Design the piece that anchors a gearmotor's screws and lets a fitter tension its toothed belt.

- The gearmotor hangs under a 10 mm steel plate. Its four M6 screws, on an 80 mm square about the shaft, come up through slots that allow 3 mm of travel either way.
- The part lies on top of the plate and moves with the motor.
- An M5 screw draws it back, away from the belt's other pulley. That screw runs level, 4 mm above the plate, on the shaft's centre line. Its head bears on a bracket whose outer face is 61 mm behind the shaft.
- The belt pulls with about 1.3 kN.
- The shaft's shoulder is 20 mm across. The belt pulley turns 9 mm above the plate.
- The plate is 129 mm wide here and ends 56 mm behind the shaft.
- 30 a year.

Four loose nuts would turn and couldn't be drawn together, so one plate carries all four threads. The pulley leaves 9 mm of height. I use 8 mm S235, which gives the M6 threads 1.3 diameters and leaves 1 mm under the pulley.

The outline is 94 mm square with 5 mm corners, so 7 mm of steel lies outside each thread's centre. Its rear edge stays 9 mm inside the end of the plate below, room enough for the 3 mm of travel. A 50 mm bore clears the shaft.

The draw screw's M5 thread enters the rear edge at half thickness, 16 mm deep. Its core hole ends 3.6 mm short of the bore. Only 1.5 mm of steel remains above and below this thread, so it serves for tensioning, and the four clamped M6 screws then hold the belt's pull.

It is laser-cut, tapped and zinc plated.

The model, in build123d:

```python
"""Nut plate."""

from build123d import *

UP = (0, 0, 1)
DOWN = (0, 0, -1)
REAR = (-1, 0, 0)
SUNK = (Align.CENTER, Align.CENTER, Align.MAX)
PITCH = {3: 0.5, 4: 0.7, 5: 0.8, 6: 1, 8: 1.25, 10: 1.5, 12: 1.75, 16: 2}
CORE = {3: 2.5, 4: 3.3, 5: 4.2, 6: 5, 8: 6.8, 10: 8.5}


def corners_of(half_x, half_y, z=0.0):
    return [(sx * half_x, sy * half_y, z) for sx in (1, -1) for sy in (1, -1)]


NUT_PLATE, NUT_PLATE_T, NUT_PLATE_BORE = 94, 8, 50  # the draw screw pulls it back to tension the belt, and is tightened once the gearmotor's screws have clamped it
FLANGE_HOLES = corners_of(40, 40)


def at(origin, axis=UP, x_dir=None):
    """A place whose own z points along axis."""
    return Location(Plane(origin, x_dir=x_dir, z_dir=axis))


def drill(points, out, d, depth):
    """Holes from points on the face that looks toward out."""
    with Locations(*[at(p, out) for p in points]):
        Cylinder(d / 2, depth, align=SUNK, mode=Mode.SUBTRACT)


def tap(points, out, m, depth):
    """Blind tapped holes, drilled three pitches deeper than the thread."""
    drill(points, out, m, depth)
    drill(points, out, CORE[m], depth + 3 * PITCH[m])


with BuildPart() as plate:
    with BuildSketch():
        RectangleRounded(NUT_PLATE, NUT_PLATE, 5)
        Circle(NUT_PLATE_BORE / 2, mode=Mode.SUBTRACT)
    extrude(amount=NUT_PLATE_T)
    drill(FLANGE_HOLES, DOWN, 6, NUT_PLATE_T)
    tap([(-NUT_PLATE / 2, 0, NUT_PLATE_T / 2)], REAR, 5, 16)

result = plate.part
```
